Wanted: the lower shaft of a crank that carries a laboratory shaker's platform round at up to 200 rpm, for 20,000 hours. It stands under the crank's web. Distances are downwards from the web's underside.

- Web: 8 mm steel with a 7 mm H7 hole. The shaft must stay square and fast in it.
- Bearing 6000, 10 mm bore: from 15 to 23 mm. It must be fitted free of end load.
- Bearing 608, 8 mm bore: from 31.5 to 38.5 mm. It locates the shaft, up and down.
- On one crank in three, a belt pulley with a 10.1 mm bore is centred on the shaft over the first 13.5 mm. It is screwed to the web, which takes its torque.
- Load at the crank's pin: 90 N sideways, 15 mm above the datum, with 60 N down, 10 mm off the axis; or 30 N of lift.
- 9,000 a year.

All its diameters share one axis, so it is turned from free-cutting steel, then blackened.

Its top is a 7.035 mm stub, pressed into the 7 mm hole up to a shoulder that sets it square. The stub is the weakest section: (90 × 15 + 60 × 10) / 34 = 57 MPa, which steel carries easily. The pulley drives the web directly, so the stub needs no key or flat.

Below it, a 9.98 mm neck 31.5 mm long serves both the pulley and the 6000. That bearing slides on with 0.02 mm of play and finds its own height, so fitting doesn't load one against the other. Retaining compound then stops its ring from creeping under the belt's pull.

The neck ends as a shoulder on the 608's inner ring and passes the weight down. The 7.99 mm journal stops 0.3 mm short of the ring's far face, so an M4 screw and washer clamp the ring against the lift.

The part in build123d (millimetres):

```python
"""Crank shaft, drawn upside down: z = 0 is the web's underside, and +z points down in the shaker."""

from build123d import *

BASE_Z = 39
BORE = 8
RACE_W = 7
TOP_BORE = 10
JOURNAL_D = BORE - 0.01
NECK_D = TOP_BORE - 0.02
WELL_DEPTH = 21
LEAD_IN = 0.3
STUB_D, STUB_L, END_GAP, TAP_DEPTH = 7, 7.5, 0.3, 8
STUB_FIT = 0.035
WEIGHT_Z = 56.5
SHAFT_NECK = WEIGHT_Z - (BASE_Z - WELL_DEPTH + RACE_W)
UP = (Align.CENTER, Align.CENTER, Align.MIN)
DOWN = (Align.CENTER, Align.CENTER, Align.MAX)
neck = SHAFT_NECK

end = neck + RACE_W - END_GAP
with BuildPart() as part:
    Cylinder((STUB_D + STUB_FIT) / 2, STUB_L, align=DOWN)
    Cylinder(NECK_D / 2, neck, align=UP)
    Cylinder(JOURNAL_D / 2, end, align=UP)
    rims = part.edges().filter_by(GeomType.CIRCLE).group_by(Axis.Z)
    chamfer(rims[0] + rims[-1], LEAD_IN)
    with Locations((0, 0, end)):
        Cylinder(2, TAP_DEPTH, align=DOWN, mode=Mode.SUBTRACT)
        Cylinder(1.65, TAP_DEPTH + 2.1, align=DOWN, mode=Mode.SUBTRACT)

result = part.part
```
